Two places in a robot's forearm need the same small driving gear: one on a servo motor, one on a drive shaft. The wheels have 50 and 46 teeth of module 0.8, 20° pressure angle and profile shift −0.5, at 26.8 and 25.2 mm centre distance. The shaft is 9 mm, with a 3 × 3 × 8 mm key that stands up to 5.7 mm from the axis. From the shoulder behind the gear, the wheels' teeth span 9 to 18 mm; the shaft ends at 17.5 mm, with an M3 screw and a 12 mm washer. The bore round the gear is 18 mm. Peak torque is 1.9 N m at up to 6,000 rpm, in oil. With two per robot, 6,000 are made a year.

Both centre distances leave 17 teeth for this gear. A profile shift of +0.5 thickens their roots and matches the wheels. The tip diameter is 16 mm, 1 mm clear of the bore all round.

The difficulty is the key. The tooth root lies 6.2 mm from the axis and the bore at 4.5 mm, so the rim is 1.7 mm. A normal keyway, 1.4 mm deep, would leave 0.3 mm under a tooth space. I move the key out of the toothed length, into a 9 mm long hub, where a 3 mm slot cuts right through the wall. A separate ring bonded over the hub closes the slot.

The hub is 12.2 mm in diameter, just under the 12.4 mm root circle, so the hob runs out over it. At 18 mm the gear stands 0.5 mm past the shaft, and the washer clamps it. It is 16MnCr5, case-hardened, with a ground bore.

The model, in CadQuery:

```python
"""Spur gear 17."""

import math
import cadquery as cq

EDGE = 0.2  # chamfer on turned edges
BACKLASH = 0.08  # off each tooth of the spur gears at the motors
MODULE, TEETH, SHIFT = 0.8, 17, 0.5
GEAR_WIDE, GEAR_HUB = 9, 9
SHAFT, HUB = 9, 12.2
KEY_WIDTH, KEY_LENGTH = 3, 8  # DIN 6885
TIP = MODULE * (TEETH + 2 + 2 * SHIFT)


def polar(r, angle):
    return r * math.cos(math.radians(angle)), r * math.sin(math.radians(angle))


def involute(base, r):
    return math.sqrt((r / base) ** 2 - 1) - math.acos(base / r)


def tooth_gap():
    """The gap between two 20 degree involute teeth, one of them on +X."""
    pressure = math.radians(20)
    pitch = MODULE * TEETH / 2
    base, root, top = pitch * math.cos(pressure), pitch + MODULE * (SHIFT - 1.25), TIP / 2 + 0.05 * MODULE
    thick = MODULE * (math.pi / 2 + 2 * SHIFT * math.tan(pressure)) - BACKLASH
    middle = 0.6 * base + 0.4 * top

    def flank(r, side):
        half = math.degrees(thick / (2 * pitch) + involute(base, pitch) - involute(base, max(r, base)))
        return polar(r, 180 / TEETH + side * (180 / TEETH - half))

    return (
        cq.Workplane("XY", origin=(0, 0, GEAR_HUB))
        .moveTo(*flank(root, -1))
        .lineTo(*flank(root, 1))
        .lineTo(*flank(base, 1))
        .threePointArc(flank(middle, 1), flank(top, 1))
        .lineTo(*polar(top + MODULE / 2, 180 / TEETH))
        .lineTo(*flank(top, -1))
        .threePointArc(flank(middle, -1), flank(base, -1))
        .close()
        .extrude(GEAR_WIDE)
    )


hub = cq.Workplane("XY").circle(HUB / 2).extrude(GEAR_HUB).faces("<Z").edges().chamfer(EDGE)
rim = (
    cq.Workplane("XY", origin=(0, 0, GEAR_HUB))
    .circle(TIP / 2)
    .extrude(GEAR_WIDE)
    .edges("%CIRCLE")
    .chamfer(EDGE)
)
gear = (
    hub.union(rim)
    .faces(">Z")
    .workplane(origin=(0, 0, 0))
    .hole(SHAFT)
    .edges(cq.selectors.RadiusNthSelector(0))
    .chamfer(EDGE)
)

gap = tooth_gap()
for i in range(TEETH):
    gear = gear.cut(gap.rotate((0, 0, 0), (0, 0, 1), 360 * i / TEETH))

# the smallest gear takes its key in a slot of its hub, which keeps the rim under its teeth whole
slot_length = KEY_LENGTH + KEY_WIDTH + 1
key_slot = (
    cq.Workplane("YZ", origin=(3.8, 0, 0))
    .center(0, GEAR_HUB - 0.5 - slot_length / 2)
    .slot2D(slot_length, KEY_WIDTH, 90)
    .extrude(3)
)

result = gear.cut(key_slot)
```
